- Carries and drives one wheel of a 10 t vehicle. Distances run inward from the wheel's mounting face.
- Wheel: 94 mm centre bore, 12 mm disc, five M16 bolts on a 140 mm circle; 240 mm free inside the rim. The tyre's centre is 35 mm outside the face.
- Gear housing starts at 27 mm; a 100 mm shaft seal sits at 27 to 39.
- Outer taper bearing: bore 70, from 43.75 to 67.75; its corner clears a 2 mm fillet.
- Spacer, then gear: bore 65, from 125 to 173.25, key 18 x 11 x 45.
- Ground shim, then inner taper bearing: bore 60, from 181.75 to 203.75; M60 x 2 locknut, 11 mm thick.
- Up to 26.5 kN on the tyre, 781 N m, 100 rpm.
- 240 a year.

The tyre hangs outside both bearings, so the worst place is the shoulder at the outer one: 26.5 kN x 79 mm = 2.1 kN m, or 62 MPa on 70 mm. It turns under that load, so fatigue counts. If the tyre slides sideways at a friction of 0.8, 21.2 kN x 280 mm can come on top, about 240 MPa in all. I take 42CrMo4, and a ground fillet of R1.6, which the bearing's corner still clears.

Every diameter steps down from the wheel: 100, 70, 65, 60, then the thread. All of it slides on from the inner end and one locknut clamps it. The shaft is turned from bar in one piece with its flange, 230 mm long over all.

The flange is 180 x 20 mm. That leaves 12 mm of steel outside the M16 threads and 7 mm to the housing. A 93.9 mm spigot centres the wheel. Journals and seal land are ground. A chamfer of only 1 mm would leave the land an edge 98 mm across, which can cut the seal's lip when the shaft is pushed through. So that end has a smooth lead-in at 30° to the axis, from 100 down to 94.5 mm and 4.8 mm long; the lip runs clear of it. The keyseat is 7 mm deep; at peak torque the key presses on it with about 127 MPa. A relief behind the thread lets the nut reach the bearing.

CAD program (CadQuery, mm):

```python
"""Hub shaft. z runs along the axle toward the wheel, whose mounting face is at z = 405."""

import cadquery as cq

RIM_DISC = 12
WHEEL_PCD = 140
WHEEL_BOLTS = 5
WHEEL_PILOT = 94
GEAR_Z = 240
GEAR_W = 40
GEAR_BORE = 65
GEAR_KEY = (18, 11, 45, 7, 4.4)
OUTER_BEARING, OUTER_Z = (70, 125, 26.25, 24, 21), 335  # 30214: bore, outside, T, B, C; the cup's shoulder
INNER_BEARING = (60, 110, 23.75, 22, 19)
INNER_Z = 225
SEAL = (100, 125, 12)
SHIM_STEPS = ((70, 6), (78, 2.5))  # a 30212 allows 70 as far as 4 past its cup. Ground at assembly to give 0.05 of end float
CONE_TIGHT = 0.02
LOCKNUT = (60, 80, 11)
LOCKNUT_Z = INNER_Z - INNER_BEARING[2] - LOCKNUT[2]
SHIM_Z = INNER_Z - INNER_BEARING[2] + INNER_BEARING[3]
GEAR_HUB_Z = SHIM_Z + sum(length for _, length in SHIM_STEPS)
SHAFT_END, HUB_Z, HUB_D, HUB_T = 187, 385, 180, 20
SHOULDER_FILLET = 1.6  # at the outer cone's shoulder; a 30214 allows 2
SEAL_LEAD_IN = (94.5, 4.8)  # diameter at its edge, and length: 30 degrees to the axis, smooth, so that the land can't cut the seal's lip
LEAD_IN = 1
RUNNING = 0.06


def turned(outline):
    """A round piece, from its half section (radius, height) revolved about z."""
    return cq.Workplane("XZ").polyline(outline).close().revolve(360, (0, 0, 0), (0, 1, 0))


def steps(*rows, edge=LEAD_IN):
    """An outline (radius, height) through cylinders (diameter, from, to), with a chamfer on each edge that stands out."""
    points = []
    for k, (d, z0, z1) in enumerate(rows):
        stands_out = [not 0 <= j < len(rows) or d - rows[j][0] > 2 * edge for j in (k - 1, k + 1)]
        points += [(d / 2 - edge, z0), (d / 2, z0 + edge)] if stands_out[0] else [(d / 2, z0)]
        points += [(d / 2, z1 - edge), (d / 2 - edge, z1)] if stands_out[1] else [(d / 2, z1)]
    return points


def key_seat(d, key, z):
    return (
        cq.Workplane("YZ", origin=(d / 2 - key[3], 0, z))
        .slot2D(key[2], key[0], 90)
        .extrude(key[1])
    )


def relief(groove, outside):
    d, z0, z1 = groove
    return turned([(d / 2, z0), (outside / 2, z0), (outside / 2, z1), (d / 2, z1)])


GEAR_TOP = GEAR_Z + GEAR_W
KEY_Z = (GEAR_HUB_Z + GEAR_TOP) / 2 + 1
SHOULDER_Z = OUTER_Z + OUTER_BEARING[2]
SHAFT_RELIEF = (LOCKNUT[0] - 3, LOCKNUT_Z + LOCKNUT[2] - 0.25, LOCKNUT_Z + LOCKNUT[2] + 3.75)
JOURNALS = ((INNER_BEARING[0] + CONE_TIGHT, SHAFT_RELIEF[2], GEAR_HUB_Z + 1), (OUTER_BEARING[0] + CONE_TIGHT, GEAR_TOP + 2, SHOULDER_Z), (SEAL[0], SHOULDER_Z, HUB_Z))
SHAFT_OUTSIDE = steps((LOCKNUT[0], SHAFT_END, SHAFT_RELIEF[2]), JOURNALS[0], (GEAR_BORE - RUNNING / 2, GEAR_HUB_Z + 1, GEAR_TOP + 2), *JOURNALS[1:],
                      (HUB_D, HUB_Z, HUB_Z + HUB_T), (WHEEL_PILOT - 0.1, HUB_Z + HUB_T, HUB_Z + HUB_T + RIM_DISC))

shaft = turned([*SHAFT_OUTSIDE, (0, SHAFT_OUTSIDE[-1][1]), (0, SHAFT_OUTSIDE[0][1])])
shoulder = shaft.edges("%CIRCLE").filter(lambda e: abs(e.Center().z - SHOULDER_Z) < 0.1)
shaft = shoulder.sort(lambda e: e.radius())[0].fillet(SHOULDER_FILLET)

seal_lead_in = turned([(SEAL_LEAD_IN[0] / 2, SHOULDER_Z), (SEAL[0] / 2, SHOULDER_Z), (SEAL[0] / 2, SHOULDER_Z + SEAL_LEAD_IN[1])])
wheel_bolts = (
    cq.Workplane("XY", origin=(0, 0, HUB_Z))
    .polarArray(WHEEL_PCD / 2, 0, 360, WHEEL_BOLTS)
    .circle(16 / 2)
    .extrude(HUB_T)
)

result = (
    shaft.cut(seal_lead_in)
    .cut(relief(SHAFT_RELIEF, LOCKNUT[0]))
    .cut(key_seat(GEAR_BORE, GEAR_KEY, KEY_Z))
    .cut(wheel_bolts)
)
```
